A gimbal's roll motor turns this arm, which reaches round the side of a camera to hold the tilt motor. 50 are needed a year.

Measured from a point on the roll axis, x forward along it, y to the camera's left:
- Roll motor's turning face at x = -68, looking forward.
- Tilt motor's fixed face at y = -49, looking right, its axis at x = 32.
- Each motor is 39 mm across with three M2.5 threads on an 11 mm radius, and its leads come out of the middle.
- The camera's rear corners swing 57 mm about the tilt axis.
- Tilt motor, cradle and camera weigh about 0.57 kg, and knocks reach 3 g.
- Two flat leads, 2 mm thick, link the motors.
- The picture must stay sharp, so the arm may hardly flex.

The arm has to go round a camera that swings back to x = -25. I run it across behind the camera, directly on the roll motor, and then forward outside the tilt motor. Its rear leg ends at x = -56, which leaves 31 mm.

It is one piece of milled 6061, with a beam 22 mm high and 12 mm thick. The 22 mm stands upright, against the camera's weight. At 3 g that is 17 N, 94 mm ahead of the rear leg's middle, or 1.6 N m. It bends the side leg, over about 720 mm³, with 2.2 MPa, and twists the rear leg, over about 550 mm³, with 3 MPa. The side leg is twisted too, but less, as the camera hangs beside it. The size is there for stiffness.

Each end widens to a 39 mm seat, blended into the beam by 6.2 mm. A 29 mm pocket behind each seat leaves a 4 mm web, so short screws reach the motor and mass comes off. An 8 mm hole passes the leads.

The leads lie in a groove 5 mm wide and deep in the underside. It follows the corner with an 18 mm bend, so they are not kinked.

CAD program (build123d, mm):

```python
"""Roll arm. From the roll motor round the camera's side to the tilt motor."""

import math
from build123d import *

CUT = Mode.SUBTRACT
CLEAR = {2.2: 2.4, 2.5: 2.9, 3: 3.4, 4: 4.5, 5: 5.3, 6: 6.6, 8: 8.4}
GIMBAL_MOTOR_D, GIMBAL_MOTOR_H, GIMBAL_MOTOR_SCREW_R, GIMBAL_WAY, GIMBAL_WEB = 39, 18, 11, 8, 4
ROLL_BACK, TILT_SIDE = -86, -68
TILT_AT = (32, 19)  # the camera's centre of mass, placed so that all three axes are in balance
GIMBAL_BEAM = (22, 12)
GROOVE_W, GROOVE_DEPTH, GROOVE_BEND, GIMBAL_BLEND = 5, 5, 18, 6.2  # the leads lie in a groove along the arm


def sin(a):
    return math.sin(math.radians(a))


def cos(a):
    return math.cos(math.radians(a))


def polar(r, a):
    return r * cos(a), r * sin(a)


def ring_of(r, count, start=0):
    return [polar(r, start + 360 * k / count) for k in range(count)]


def rod(d, start, way, length, mode=Mode.ADD, end_d=None):
    """A cylinder or cone from a point along a way."""
    with Locations(Plane(start, z_dir=way)):
        if end_d is None:
            Cylinder(d / 2, length, align=(Align.CENTER, Align.CENTER, Align.MIN), mode=mode)
        else:
            Cone(d / 2, end_d / 2, length, align=(Align.CENTER, Align.CENTER, Align.MIN), mode=mode)


def hole(d, start, way, depth, lead_in=0):
    rod(d, start, way, depth, CUT)
    if lead_in:
        rod(d + 2 * lead_in, start, way, lead_in, CUT, d)


def near(shapes, *points):
    """The vertex or edge nearest to each point."""
    return [min(shapes, key=lambda s: (s.center() - Vector(p)).length) for p in points]


DOWN = (0, 0, -1)
OUT = (1, 0, 0)
BACK = (-1, 0, 0)
RIGHT = (0, -1, 0)
MOTOR_HOLES = ring_of(GIMBAL_MOTOR_SCREW_R, 3, 90)


def motor_seat(plane):
    """Screw holes and the cable way through a web that a gimbal motor lies on; the web lies on the plane's +z side."""
    hole(GIMBAL_WAY, plane.origin, plane.z_dir, GIMBAL_WEB)
    for x, y in MOTOR_HOLES:
        hole(CLEAR[2.5], plane.from_local_coords((x, y, 0)), plane.z_dir, GIMBAL_WEB)


def paddle(plane):
    """A motor's round seat, blended into a beam that runs along the plane's x."""
    r, half = GIMBAL_MOTOR_D / 2, GIMBAL_BEAM[0] / 2
    with BuildSketch(plane) as outline:
        Circle(r)
        Rectangle(r + 2 * GIMBAL_BLEND, 2 * half, align=(Align.MIN, Align.CENTER))
        fillet(near(outline.vertices(), (r, half), (r, -half)), GIMBAL_BLEND)
    return outline.sketch


def cable_groove(*points):
    """The outline of a groove along a path with one bend."""
    with BuildSketch() as outline:
        with BuildLine() as path:
            FilletPolyline(*points, radius=GROOVE_BEND)
            offset(amount=GROOVE_W / 2)
        make_face()
    return outline.sketch


ROLL_MOTOR = Pos(ROLL_BACK, 0, 0) * Rot(0, 90, 0) * Rot(0, 0, -90)
TILT_MOTOR = Pos(0, TILT_SIDE, 0) * Rot(-90, 0, 0) * Rot(0, 0, -90)
FIXED_SEAT, TURNING_SEAT = Rot(0, 180, 0), Pos(0, 0, GIMBAL_MOTOR_H)
ROLL_FACE = ROLL_BACK + GIMBAL_MOTOR_H
TILT_SEAT = TILT_AT[1] + TILT_SIDE
GROOVE_IN, GROOVE_FLOOR = GIMBAL_WEB + GROOVE_W / 2, GIMBAL_BEAM[0] / 2 - GROOVE_DEPTH  # from a motor's face, and from the beam's middle
ROLL_GROOVE = ((ROLL_FACE + GROOVE_IN, -8), (ROLL_FACE + GROOVE_IN, TILT_SEAT - GROOVE_IN), (TILT_AT[0] - 8, TILT_SEAT - GROOVE_IN))
SEAT_POCKET = 29

half, t, front = GIMBAL_BEAM[0] / 2, GIMBAL_BEAM[1], TILT_AT[0]
outer, inner = (ROLL_FACE, TILT_SEAT - t), (ROLL_FACE + t, TILT_SEAT)
with BuildPart() as arm:
    with BuildSketch() as plan:
        Polygon((ROLL_FACE, 0), outer, (front, outer[1]), (front, TILT_SEAT), inner, (inner[0], 0), align=None)
        fillet(near(plan.vertices(), outer, inner), GROOVE_BEND)
    extrude(amount=half, both=True)
    extrude(paddle(Plane((ROLL_FACE, 0, 0), x_dir=RIGHT, z_dir=OUT)), amount=t)
    extrude(paddle(Plane((front, TILT_SEAT, 0), x_dir=BACK, z_dir=RIGHT)), amount=t)
    hole(SEAT_POCKET, (ROLL_FACE + GIMBAL_WEB, 0, 0), OUT, t)
    hole(SEAT_POCKET, (front, TILT_SEAT - GIMBAL_WEB, 0), RIGHT, t)
    extrude(Plane.XY.offset(-GROOVE_FLOOR) * cable_groove(*ROLL_GROOVE), amount=GIMBAL_MOTOR_D, dir=DOWN, mode=CUT)
    motor_seat(Plane(ROLL_MOTOR * TURNING_SEAT))
    motor_seat(Plane(Pos(*TILT_AT) * TILT_MOTOR * FIXED_SEAT))

result = arm.part
```
